An electromagnetic brake works 15 mm in front of a motor's encoder, whose turn counter is triggered by a small magnet. The brake's stray field must be kept from it.

The piece lies flat between a steel plate in front and the encoder's plastic carrier behind, clamped by the carrier's screws. From the shaft's axis, in mm:
- Carrier foot: 38.4 across.
- Three M2 screws at radius 16, at 60°, 180° and 300°.
- Two locating pegs, 1.96 across, at radius 16.5, at 90° and 270°. They pass through to the plate in front, which alone locates them.
- A hub 14 across, on the end of the shaft, turns in its middle.
- Screw heads on the plate in front begin at radius 20.1.

The motor line takes 20,000 a year.

Stray field is best led aside in soft iron, and low-carbon DC01 sheet is near enough to that and easy to stamp. A flat disc needs no forming: pierced, blanked, tumbled and zinc-plated all over in a barrel.

At 39 mm across it supports the carrier's whole foot, so the foot can't tip over an edge, and it stays 0.6 mm inside the screw heads. I choose 0.8 mm of thickness, since the disc adds directly to the encoder's height. The 17 mm bore leaves 1.5 mm round the hub; a tighter one would screen a little better but could rub.

The screw holes are 2.4 mm and the peg holes 2.2 mm. Both are loose on purpose, so that the disc can't pull the pegs away from the plate that locates them.

The model, in CadQuery:

```python
"""Shield."""

import math
import cadquery as cq

M2_CLEAR = 2.4
SHIELD_D, SHIELD_T, SHIELD_BORE = 39, 0.8, 17
POST_R = 16
POST_ANGLE = 60
PEG_D = 2
PEG_R = 16.5
PEG_ANGLE = 90

result = (
    cq.Workplane("XY")
    .circle(SHIELD_D / 2)
    .circle(SHIELD_BORE / 2)
    .extrude(SHIELD_T)
    .cut(
        cq.Workplane("XY")
        .polarArray(POST_R, POST_ANGLE, 360, 3)
        .circle(M2_CLEAR / 2)
        .extrude(SHIELD_T)
    )
    .cut(
        cq.Workplane("XY")
        .polarArray(PEG_R, PEG_ANGLE, 360, 2)
        .circle((PEG_D + 0.2) / 2)
        .extrude(SHIELD_T)
    )
)
```
